- Body of two finger-worked valves in a pipette controller. It routes air between pump, pipette and atmosphere.
- Datum (x, z), mm: upper trigger's face at rest, x inward. Lower trigger's face: (5, −20.5).
- From each face: 2.5 stem, stroke 10; 2.5×1.2 O-rings, squeezed 15%, at 29.6 and 39.6, each backed by a 5.9×3 gland; return spring, 10.2 outside, ending at 31.5.
- Trigger ears, 4 wide, beyond y = ±6.1, stop 31.5 from each face under 70 N.
- Lower stem: a 7 washer stops 23.5 from the lower face (x 28.5); the vent behind it stays open.
- Hoses, 2.5 bore: suction, up at x 37.5; nose, up at 48.3; pressure, down at 42.5.
- One space behind the rear rings joins both valves to the nose. A natural-acetal cap, 8.05 wide, closes it, 51.5 from each face.
- Housing sockets, 2.6, both sides: (33.2, 8.8), (49.5, −28.3).
- 0.3 bar; 20,000 yearly.

The O-rings set the standard here: a line across one of their seats would leak. The block is injection moulded in acetal, in halves that part through both barrels, but slides from the ends form the bores. No parting line then crosses a seat.

- **Seats:** 4.55 mm in diameter. That leaves (4.55 − 2.5) / 2 = 1.025 mm for the 1.2 mm cord, a squeeze of 15%.
- **Stops:** lugs reach out to y = ±7.5 and meet 1.4 by 4 mm of each ear. A 70 N push gives 70 / (2 × 5.6) = 6 MPa and goes on through the 2.5 mm pegs into the housing.
- **Vent:** a slot, 1.5 wide and 0.8 mm deep, crosses the lower barrel's front end, so air escapes under the washer.
- **Cap:** it rests on a 0.9 mm ledge round the rear chamber. The block is black, so a laser shining through the natural cap heats the ledge and welds the two.
- **Hoses:** 3 mm barbed nipples stretch their 2.5 mm bore.

The part in build123d (millimetres):

```python
"""Valve block. Its origin is the upper trigger's face. The rear chamber leads to the nose."""

import math
from build123d import *

UP = (Align.CENTER, Align.CENTER, Align.MIN)
DRAFT = 0.6
SLOPE = math.tan(math.radians(DRAFT))
NIPPLE_D = 3
NIPPLE_L = 5.5
AIRWAY = 1.4
TRIGGER_X, TRIGGER_Z, STAGGER, TRIGGER_PITCH = 52, 110.5, 5, 20.5
TRIGGERS = [(TRIGGER_X, TRIGGER_Z), (TRIGGER_X + STAGGER, TRIGGER_Z - TRIGGER_PITCH)]
TRIGGER_D = 15
TRIGGER_L = 19.5
STROKE = 10  # until the upper trigger is nearly flush with the grip
EAR_W = 4
EAR_T = 2
SEAT = TRIGGER_L + EAR_T + STROKE
SNOUT, PORT, CHAMBER, BLOCK_END = 23.5, 37.5, 46.8, 52.5  # along the valve block
BORE = 3.2
BARREL_D = 8.2
CHAMBER_D = 6.4
CAP_D = 8.2
NOSE_PORT, NIPPLE_ROOT = 48.3, 5
VALVE_PEGS, WEB_T = [(33.2, 8.8), (49.5, -28.3)], 3  # from the upper trigger's face
VENT_RING = 29.6
RING_SEAT_D = 4.55
RING_SEAT_W = 1.4
NOSE_RING = VENT_RING + STROKE
GLAND_D = 5.8
GLAND_L = 3
GLAND_SEATS = (VENT_RING - RING_SEAT_W / 2, NOSE_RING + RING_SEAT_W / 2)


def turned(*points, rounds=()):
    """A solid about z from corners (r, z); rounds are (corner's number, radius)."""
    with BuildPart() as part:
        with BuildSketch(Plane.XZ) as profile:
            Polygon(*points, align=None)
            for k, radius in rounds:
                fillet(profile.vertices().sort_by_distance((*points[k], 0))[0], radius)
        revolve(axis=Axis.Z)
    return part.part


def post(x, z, d, tip, end=22, slope=SLOPE):
    """A round post of diameter d at y = tip, widening toward y = end."""
    return Solid.make_cone(d / 2, d / 2 + slope * abs(end - tip), abs(end - tip), Plane((x, tip, z), z_dir=(0, end - tip, 0)))


def nipple(root):
    """A barbed hose nipple along z, on a stalk that starts at the origin."""
    r, tip = NIPPLE_D / 2, root + NIPPLE_L
    return turned((0, 0), (r, 0), (r, tip - 2.2), (r + 0.12, tip - 2.2), (r - 0.15, tip), (0, tip))


BARRELS = [Pos(x - TRIGGER_X, 0, z - TRIGGER_Z) * Rot(0, 90, 0) for x, z in TRIGGERS]
NIPPLES = [Pos(PORT, 0, 0), Pos(NOSE_PORT, 0, 0), Pos(PORT + STAGGER, 0, -TRIGGER_PITCH) * Rot(180, 0, 0)]  # suction, nose, pressure


def slanted(x):
    """The plane through both barrels at that length."""
    return Plane((x + STAGGER / 2, 0, -TRIGGER_PITCH / 2), (-STAGGER, 0, TRIGGER_PITCH), (TRIGGER_PITCH, 0, STAGGER))


def across_barrels(d, start, end):
    """A slot round both barrels, with slanted ends."""
    with BuildPart() as slot:
        with BuildSketch(Plane.YZ.offset(30)):
            with Locations((0, -TRIGGER_PITCH / 2)):
                SlotCenterToCenter(TRIGGER_PITCH, d, 90)
        extrude(amount=40)
        split(bisect_by=slanted(start))
        split(bisect_by=slanted(end), keep=Keep.BOTTOM)
    return slot.part


def valve_hollows():
    """The chamber, its cap's rebate and the bores. A bore has a seat for a gland and an O-ring at each end, and its port between them."""
    (front, rear), gland, seat = GLAND_SEATS, GLAND_D / 2, RING_SEAT_D / 2
    steps = [(gland, -GLAND_L), (gland, 0), (seat + 0.1, 0), (seat, 0.3), (seat, RING_SEAT_W), (BORE / 2 + 0.05, RING_SEAT_W)]
    bore = turned((0, SNOUT - 1), (gland + 0.15, SNOUT - 1), *[(r, front + z) for r, z in steps], (BORE / 2, (front + rear) / 2),
                  *[(r, rear - z) for r, z in steps[::-1]], (gland + 0.15, CHAMBER + 1), (0, CHAMBER + 1))
    return [across_barrels(CHAMBER_D, CHAMBER, BLOCK_END + 1), across_barrels(CAP_D, BLOCK_END - 1, BLOCK_END + 1), *[at * bore for at in BARRELS]]


barrel = turned((0, SNOUT), (BARREL_D / 2, SNOUT), (BARREL_D / 2, SEAT), (5.5, SEAT), (5.5, SEAT + 1.5), (BARREL_D / 2, SEAT + 1.5), (BARREL_D / 2, CHAMBER), (0, CHAMBER))
housing = across_barrels(CHAMBER_D + 3.4, CHAMBER - 1.7, BLOCK_END)
hollows = valve_hollows()
with BuildPart() as block:
    with Locations(*BARRELS):
        add(barrel)
    add(housing)
    with BuildSketch(Plane.XZ):  # the lugs that the triggers' ears land on
        with Locations(*[(at.position.X + SEAT - 0.07, at.position.Z) for at in BARRELS]):
            Rectangle(1.8, EAR_W, align=(Align.MIN, Align.CENTER))
    extrude(amount=TRIGGER_D / 2, both=True, taper=DRAFT)
    with Locations(BARRELS[1] * Pos(0, 0, SNOUT)):  # the vent stays open under the stop washer
        Box(1.5, BARREL_D + 1, 1.6, mode=Mode.SUBTRACT)
    with BuildSketch(Plane.XZ):  # the web, with a lug for each pair of pegs
        Polygon((SEAT + 1.4, 0), (SEAT + 1.4 + STAGGER, -TRIGGER_PITCH), (CHAMBER + STAGGER, -TRIGGER_PITCH), (CHAMBER, 0), align=None)
        for x, z in VALVE_PEGS:
            with Locations((x, z - math.copysign(2, z))):
                RectangleRounded(3.3, 8, 1.4)
    extrude(amount=WEB_T / 2, both=True)
    add([post(x, z, 2.5, 0, y, -SLOPE) for x, z in VALVE_PEGS for y in (-4.5, 4.5)])
    add([post(x, z, 2.5 - 9 * SLOPE, y, 1.3 * y, -0.4) for x, z in VALVE_PEGS for y in (-4.5, 4.5)])  # their lead-ins
    with Locations(*NIPPLES):
        add(nipple(NIPPLE_ROOT))
        Cylinder(AIRWAY / 2, NIPPLE_ROOT + NIPPLE_L, align=UP, mode=Mode.SUBTRACT)
    for hollow in hollows:
        add(hollow, mode=Mode.SUBTRACT)

result = block.part
```
